An upright shaft in a small greased gearbox turns at 400 rpm and carries two pressed-on gears; heights are in mm from the robot's floor. Its foot runs in a 2.2 bore, open from z = 25.9 to 27.65, and its upper journal in a 2.8 bore from z = 34.7 to 36.25. Between them sits a worm wheel with a 2.96 bore from z = 28.3 to 34.55, and above the upper bearing a gear with a 1.72 bore from z = 36.5 to 42.2. The upper gear passes up to 5.6 mN m to two belt drives, and both gears are fitted from above. Production is 200,000 a year.

At 200,000 a year a stepped pin is headed from wire without cutting, so I take C10C steel, nickel plated. The steps shrink upwards from the collar: 3.0, 2.6 and 1.8 mm. Each gear therefore passes the lengths above its own seat freely and is pressed only where it belongs.

A 4.2 mm collar at z = 27.7 to 28.3 stops the worm wheel and rests over the foot bearing. The 2.0 mm foot pivot and the 2.6 mm journal both have 0.2 mm of play. The shoulder from 2.6 to 1.8 mm at z = 36.5 stops the upper gear. Both seats are knurled, so the torque does not depend on the press alone, and a cone on the lower seat and a chamfer on the upper one lead the hubs on.

The thinnest loaded section is the 1.8 mm seat: 16 x 5.6 / (π x 1.8³) = 4.9 MPa in shear, which is little for steel.

The part in build123d (millimetres):

```python
"""Layshaft."""

from math import atan2, hypot, sin
from build123d import *

APART = Mode.PRIVATE
WHEEL_D = 24
HUB_L = 7.6
TRACK = 27
AXLE_Z, AXLE_D, UPRIGHT_D, LAY_D, PIVOT_D = WHEEL_D / 2, 2.8, 3.2, 2.6, 2  # journals; pivots at the shafts' ends
WHEEL_SEAT_D, PINION_SEAT_D, CROWN_SEAT_D = 2, 3.2, 3.6  # knurled seats
BEVEL_MODULE, CROWN_TEETH, AXLE_TEETH, BEVEL_FACE = 0.6, 20, 16, 2.6
CROWN_BACK, PINION_BACK = 6.85, 8.1  # from the cones' apex
BOX_TOP_Z = 34.7
WHEEL_Z = 28.3
OUTPUT_Z = 31.7
GEARS_TOP_Z = 34.55
TAKE_OFF_Z = 36.5
TAKE_OFF_H = 5.7
LAY_FOOT_Z = 26.1
WORM_WHEEL_SEAT_D, OUTPUT_SEAT_D, TAKE_OFF_SEAT_D = 3, 2.4, 1.8  # knurled seats
LAY_COLLAR_Z, PIN_BOSS_Z, COVER_SEAT_Z = WHEEL_Z - 0.6, TAKE_OFF_Z - 0.1, BOX_TOP_Z + 1.9


def outline(points, rounds=None):
    """A polygon; rounds gives the radius at some of its corners, by their number."""
    area = sum(a[0] * b[1] - b[0] * a[1] for a, b in zip(points, [*points[1:], points[0]]))
    with BuildSketch() as sketch:
        Polygon(*(points if area > 0 else points[::-1]), align=None)
        for corner, radius in (rounds or {}).items():
            fillet(sketch.vertices().sort_by_distance((*points[corner], 0))[0], radius)
    return sketch.sketch


def turned(profile, spots=((0, 0),), mode=Mode.ADD, rounds=None):
    """An (r, z) profile, revolved about an upright axis at each spot."""
    solid = revolve(Plane.XZ * outline(profile, rounds), Axis.Z, mode=APART)
    with Locations(*spots):
        return add(solid, mode=mode)


def toe_depth(mate):
    """From the cones' apex to the face of the bevel gear that meshes with mate."""
    cone = atan2(CROWN_TEETH + AXLE_TEETH - mate, mate)
    return (1 - BEVEL_FACE * 2 / (BEVEL_MODULE * hypot(CROWN_TEETH, AXLE_TEETH))) * BEVEL_MODULE * (mate / 2 + 1.25 * sin(cone))


def shaft_profile(*lengths):
    """The (r, z) outline of a shaft from its lengths (diameter, from, to). A gap between two lengths is a cone; both ends are chamfered."""
    (r0, z0), *side, (r1, z1) = [(d / 2, z) for d, *ends in lengths for z in ends]
    return [(0, z0), (r0 - 0.25, z0), (r0, z0 + 0.25), *side, (r1, z1 - 0.25), (r1 - 0.25, z1), (0, z1)]


CONE, SEAT, PLAIN = 0.35, True, False
CROWN_Z, CROWN_TOP_Z, PINION_X = AXLE_Z + toe_depth(AXLE_TEETH), AXLE_Z + CROWN_BACK, toe_depth(CROWN_TEETH)
OUTPUT_SEAT_Z = OUTPUT_Z + 2.1  # short, so that the gear's teeth are in mesh before its hub grips
PIN_HEAD_Z = TAKE_OFF_Z + TAKE_OFF_H + 0.15
AXLE_STEP, AXLE_END = (TRACK - HUB_L) / 2, (TRACK + HUB_L) / 2
SHAFTS = {  # diameter, from, to, knurled or not
    "Upright shaft": [(5.2, CROWN_Z - 0.9, CROWN_Z, PLAIN), (CROWN_SEAT_D, CROWN_Z, CROWN_TOP_Z - CONE, SEAT), (UPRIGHT_D, CROWN_TOP_Z, OUTPUT_Z, PLAIN),
                      (OUTPUT_SEAT_D, OUTPUT_Z, OUTPUT_SEAT_Z, SEAT), (PIVOT_D, OUTPUT_SEAT_Z + CONE, COVER_SEAT_Z, PLAIN)],
    "Layshaft": [(PIVOT_D, LAY_FOOT_Z, LAY_COLLAR_Z, PLAIN), (4.2, LAY_COLLAR_Z, WHEEL_Z, PLAIN), (WORM_WHEEL_SEAT_D, WHEEL_Z, GEARS_TOP_Z - CONE, SEAT),
                 (LAY_D, GEARS_TOP_Z, TAKE_OFF_Z, PLAIN), (TAKE_OFF_SEAT_D, TAKE_OFF_Z, TAKE_OFF_Z + TAKE_OFF_H, SEAT)],
    "Gear pin": [(TAKE_OFF_SEAT_D, PIN_BOSS_Z - 5, PIN_BOSS_Z, SEAT), (LAY_D, PIN_BOSS_Z, PIN_HEAD_Z, PLAIN), (4.2, PIN_HEAD_Z, PIN_HEAD_Z + 0.7, PLAIN)],
    "Axle": [(WHEEL_SEAT_D, -AXLE_END, -AXLE_STEP, SEAT), (AXLE_D, -AXLE_STEP, PINION_X - 0.8, PLAIN), (4.3, PINION_X - 0.8, PINION_X, PLAIN),
             (PINION_SEAT_D, PINION_X, PINION_BACK - CONE, SEAT), (AXLE_D, PINION_BACK, AXLE_STEP, PLAIN), (WHEEL_SEAT_D, AXLE_STEP, AXLE_END, SEAT)],
}
name = "Layshaft"

with BuildPart() as pin:
    turned(shaft_profile(*(length[:3] for length in SHAFTS[name])))

result = pin.part
```
